- A drone's lid turns on one small hinge, 26 mm wide. Two identical pieces back its leaves: one under the body's rim, one on top of the lid's stiffening ring.
- Datum: the body's centre. All screws are M2 and lie 145.5 mm toward the nose.
- On the body, two screws 19 mm apart must find their thread in this part. On the lid, two screws 8 mm apart pass through it into the hinge.
- Both mating rings are 1 mm aluminium. The body's ring has a straight inner edge 133 mm from the centre.
- Above the lid's ring the domed lid closes in: 152.3 mm from the centre at the ring's top, and 0.9 mm less for each mm of height.
- Load: 2 N m when the open lid is pushed against its stop.
- 300 a year.

A 26 mm leaf alone would bend the thin ring under 2 N m. The plate spreads that moment over a bond about 119 mm long between its rounded tips, 4.6 times the hinge's width.

Its shape is a circle's segment: an arc of 148 mm radius, cut straight at 133 mm. The straight side follows the ring's inner edge. The arc clears the dome, which has closed to 150.5 mm at the plate's top.

At 2 mm thick it gives an M2 screw five turns of thread, which 1 mm sheet can't. I laser cut it from 6061-T6, which taps cleanly, then drill and tap it in a jig.

Each piece has both hole pairs: threaded ones 19 mm apart and clearance holes 8 mm apart. It therefore works as the nut below and as the washer above, and can't be mixed up.

The part in FreeCAD (millimetres):

```python
"""Hinge plate. Spreads the hinge's moment: one is the nut under the rim, and one the washer on the lid's ring."""

import math
import FreeCAD as App
import Part
from FreeCAD import Vector

CLEAR = {2: 2.4, 2.5: 2.9, 3: 3.4, 4: 4.5}
RIM_SCREWS = [(x, -145.5) for x in (-9.5, 9.5)]
RING_SCREWS = [(x, -145.5) for x in (-4, 4)]
HINGE_PLATE_R, HINGE_PLATE_FLAT = 148, 133
PLATE_T = 2
CORNER_R = 1.5

# centres of the corner rounds, tangent to the flat and to the rim
cy = -(HINGE_PLATE_FLAT + CORNER_R)
cx = math.sqrt((HINGE_PLATE_R - CORNER_R) ** 2 - cy ** 2)
k = HINGE_PLATE_R / (HINGE_PLATE_R - CORNER_R)

flat_l, flat_r = Vector(-cx, -HINGE_PLATE_FLAT, 0), Vector(cx, -HINGE_PLATE_FLAT, 0)
rim_l, rim_r = Vector(-cx * k, cy * k, 0), Vector(cx * k, cy * k, 0)

outline = Part.Wire([
    Part.LineSegment(flat_r, flat_l).toShape(),
    Part.Arc(flat_l, Vector(-cx - CORNER_R, cy, 0), rim_l).toShape(),
    Part.Arc(rim_l, Vector(0, -HINGE_PLATE_R, 0), rim_r).toShape(),
    Part.Arc(rim_r, Vector(cx + CORNER_R, cy, 0), flat_r).toShape(),
])
plate = Part.Face(outline).extrude(Vector(0, 0, PLATE_T))

for places, d in ((RIM_SCREWS, 2), (RING_SCREWS, CLEAR[2])):
    for x, y in places:
        plate = plate.cut(Part.makeCylinder(d / 2, PLATE_T + 2, Vector(x, y, -1)))

result = plate
Part.show(result)
```
